Between the two upper drives of a robot's right shoulder sits one link: the first drive turns it, and it holds the second. Origin: the first drive's axis at its output face; outboard is positive.

- First drive: pilot Ø55 × 1.5 mm, six M4 threads on a 46 mm circle, one 5 mm dowel on the same circle, straight below the axis and midway between two threads.
- Second drive: Ø78, axis fore and aft, 69 mm outboard and 16.5 mm below. It is held over 28 mm of its length, from 24 mm behind the first drive's axis to 4 mm ahead of it, by a separate clamp band with four M4 screws, 2.5 and 17.5 mm behind the first drive's axis and 44.5 mm above and below the second's.
- A cable lies in two loose turns at the first drive's face, within Ø32 and 9 mm of depth. It then leaves to the rear, toward the second drive.
- Up to 75 N m about either axis.
- The second drive must come off without disturbing the first.
- 150 a year.

Two bores at right angles must keep their distance under 75 N m, which calls for one solid piece. It is milled from 7075 plate and anodised.

The inboard end is a round hub of Ø66, 14 mm thick, with a recess for the pilot. Six M4 screws and the dowel carry the torque: 75 N m on a 23 mm radius is 3.3 kN, about 540 N a screw.

From the hub grows a saddle 30 mm wide, slightly more than the clamp band. It wraps the inboard half of the second drive and is tapped for the band's four screws. Undoing those frees that drive alone.

The cable's two turns lie in a pocket of Ø35 × 10 mm in the hub. From there a groove 13 mm wide leads out to the rear, its inside corners rounded for the cutter.

The part in CadQuery (millimetres):

```python
"""Right shoulder saddle, drawn as the left one and mirrored. X forward, Y left, Z up, so outboard is -Y.

The first drive (shoulder pitch) turns about Y, and its output face lies at y = 12.5; the second is the shoulder roll drive.
"""

import math
import cadquery as cq

ROLL_OUT, ROLL_DROP = 56.5, 16.5
SPLIT = 0.5
LEAD_IN = 0.5
DRIVE_D = 78
PILOT_D, PILOT = 55, 1.5  # how deep the carrier sits in its link
BOLT_CIRCLE, BOLT_COUNT = 46, 6
BOLT_HOLE, BOLT_HEAD, BOLT_GRIP = 4.5, 7.5, 5
DOWEL, DOWEL_DEPTH = 5, 6.5
SHOULDER_FACE, ARM_ROLL_FACE = -12.5, 16
SHOULDER_BAND = dict(reach=49.5, front=-12, rear=-40, screw=4, spread=44.5)
SHOULDER_HUB_D, SHOULDER_HUB = 66, 14
COIL_ROOM = (35, 10)  # in the saddle's hub: diameter, depth
SADDLE_FACES = (ARM_ROLL_FACE + SHOULDER_BAND["rear"] - 1, ARM_ROLL_FACE + SHOULDER_BAND["front"] + 1)
SHOULDER_GROOVE = SHOULDER_FACE + 5.5


def drill_point(d):
    return d / 2 / math.tan(math.radians(59))


def shoulder_saddle():
    """Sits on the left shoulder's pitch output and holds the roll drive."""
    back, r, reach = SHOULDER_FACE - PILOT, SHOULDER_HUB_D / 2, SHOULDER_BAND["reach"]
    (rear, front), split = SADDLE_FACES, ROLL_OUT - SPLIT
    bottom = -ROLL_DROP - reach

    saddle = (
        cq.Workplane("YZ")
        .polyline([(back, -r - 0.5), (2, -r - 0.5), (38, bottom), (split, bottom), (split, r + 0.5), (back, r + 0.5)])
        .close()
        .extrude(r + 1, both=True)
    )
    saddle = saddle.edges(cq.selectors.NearestToPointSelector((0, 2, -r - 0.5))).fillet(10)
    saddle = saddle.edges(cq.selectors.NearestToPointSelector((0, 38, bottom))).fillet(16)

    # round hub, and a flat web beyond it
    hub = cq.Workplane("XZ").circle(r).extrude(99, both=True)
    for x0, x1, face in ((front, 99, front), (-99, rear, rear)):
        middle, width = (x0 + x1) / 2, x1 - x0
        pocket = (
            cq.Workplane("XZ", origin=(middle, 0, 0))
            .rect(width, 198)
            .extrude(99, both=True)
            .cut(hub)
            .edges("|Y")
            .edges(cq.selectors.BoxSelector((face - 0.1, -99, -40), (face + 0.1, 99, 40)))
            .fillet(6.5)
        )
        beyond = cq.Workplane("XZ", origin=(middle, back + SHOULDER_HUB, 0)).rect(width, 198).extrude(-99)
        saddle = saddle.cut(pocket).cut(beyond)

    # seat of the roll drive
    saddle = saddle.cut(cq.Workplane("YZ").center(ROLL_OUT, -ROLL_DROP).circle(DRIVE_D / 2).extrude(99, both=True))

    # pilot recess, bolt circle and dowel hole
    recess = (
        cq.Workplane("XY")
        .polyline([
            (0, back),
            (PILOT_D / 2 + LEAD_IN, back),
            (PILOT_D / 2, back + LEAD_IN),
            (PILOT_D / 2, SHOULDER_FACE),
            (0, SHOULDER_FACE),
        ])
        .close()
        .revolve(360, (0, 0, 0), (0, 1, 0))
    )
    saddle = saddle.cut(recess)
    saddle = (
        saddle.copyWorkplane(cq.Workplane("ZX", origin=(0, SHOULDER_FACE + BOLT_GRIP + 70, 0)))
        .polarArray(BOLT_CIRCLE / 2, 180 / BOLT_COUNT, 360, BOLT_COUNT)
        .cboreHole(BOLT_HOLE, BOLT_HEAD, 70, 70 + BOLT_GRIP)
    )
    dowel_hole = (
        cq.Workplane("XY", origin=(0, SHOULDER_FACE, -BOLT_CIRCLE / 2))
        .polyline([(0, 0), (DOWEL / 2, 0), (DOWEL / 2, DOWEL_DEPTH), (0, DOWEL_DEPTH + drill_point(DOWEL))])
        .close()
        .revolve(360, (0, 0, 0), (0, 1, 0))
    )
    saddle = saddle.cut(dowel_hole)

    coil_room = cq.Workplane("XZ", origin=(0, SHOULDER_FACE, 0)).circle(COIL_ROOM[0] / 2).extrude(-COIL_ROOM[1])
    saddle = saddle.cut(coil_room)

    # cable groove
    groove = (
        cq.Workplane("YZ", origin=(-r - 1, (SHOULDER_GROOVE + 30) / 2, 0))
        .rect(30 - SHOULDER_GROOVE, 13)
        .extrude(r + 2)
        .edges("|X")
        .fillet(5.2)
    )
    saddle = saddle.cut(groove)

    # tapped holes for the clamp screws
    d = SHOULDER_BAND["screw"]
    core, thread, depth = d - 0.7, 10.4, 11.8
    tapped = (
        cq.Workplane("XY")
        .polyline([
            (0, 0),
            (d / 2, 0),
            (d / 2, -thread),
            (core / 2, -thread),
            (core / 2, -depth),
            (0, -depth - drill_point(core)),
        ])
        .close()
        .revolve(360, (0, 0, 0), (0, 1, 0))
    )
    for x in (ARM_ROLL_FACE + SHOULDER_BAND["front"] - 6.5, ARM_ROLL_FACE + SHOULDER_BAND["rear"] + 6.5):
        for z in (-ROLL_DROP - SHOULDER_BAND["spread"], -ROLL_DROP + SHOULDER_BAND["spread"]):
            saddle = saddle.cut(tapped.translate((x, split, z)))
    return saddle


left = shoulder_saddle()

result = left.mirror("XZ")
```
